The feed screw of a hand mincer is cast aluminium, too soft to drive the knife directly. Design the piece that sits in its nose, drives the knife and centres the screw in the cutting plate.

Datum is the nose's end face, z = 0, outward positive. Behind it the screw has a solid core 19 mm thick, of which you may use 25 mm of depth. The knife's hub fills z = 0 to 9.5 and has a 12 mm square hole with 1 mm corner radii. The plate fills z = 9.5 to 15.1, with a 9.5 mm bore that must run on your piece. Regrinding the knife may bring the plate 1.4 mm closer.

A jam puts 29 N·m through it, in either direction. It sits in meat juice and is washed with the screw, from which it never comes out. 20,000 a year.

304 stainless stands the juice and can be cold headed in one piece, with no undercut.

The square is 11.8 mm, with its corners cut to a 15.5 mm circle to clear the radii in the knife. It is 7.5 mm long, so 2 mm of the hub stays free and regrinding never brings the plate onto it. The 9.4 mm pilot passes through the plate and stands 1.5 mm out, with a rounded end that finds the bore.

The shank is 10 mm thick and 22 mm long, which leaves 4.5 mm of aluminium round it. A knurl is rolled on it before it is pressed in, so it drives both ways; a tapered end leads it into the hole.

At 29 N·m the shank sees 16 × 29,000 / (π × 10³) = 148 MPa in shear. Soft 304 would yield, so this counts on cold-worked metal and needs a torque test.

The part in OpenSCAD (millimetres):

```openscad
/*
Stud. The square bears on z = 0, the nose's end face.

Here z runs into the screw, opposite to the brief: the shank lies above 0, the square and pilot below.
*/

$fn = 96;

PLATE_T = 5.6;
KNIFE_T = 9.5;
STUD_D = 10;
STUD_L = 22;
STUD_LEAD = 1;
SQUARE = 11.8;
SQUARE_D = 15.5;
SQUARE_L = 7.5;  // shorter than the knife's hub, which leaves room to regrind it
PILOT_D = 9.4;
PILOT_PROUD = 1.5;
PILOT_ROUND = 2.5;
NOSE_X = PLATE_T + KNIFE_T;

tip = -(NOSE_X + PILOT_PROUD);
pilot = PILOT_D / 2;
shank = STUD_D / 2;

module square_collar() {
    translate([0, 0, -SQUARE_L])
        linear_extrude(SQUARE_L)
            intersection() {
                circle(d = SQUARE_D);
                square(SQUARE, center = true);
            }
}

module stud() {
    rotate_extrude()
        polygon(concat(
            [[0, tip]],
            [for (i = [0 : $fn / 4])
                let (a = -90 + i * 360 / $fn)
                [pilot - PILOT_ROUND + PILOT_ROUND * cos(a),
                 tip + PILOT_ROUND + PILOT_ROUND * sin(a)]],
            [
                [pilot, 0],
                [shank, 0],
                [shank, STUD_L - STUD_LEAD],
                [shank - STUD_LEAD / 2, STUD_L],
                [0, STUD_L],
            ]
        ));
    square_collar();
}

stud();
```
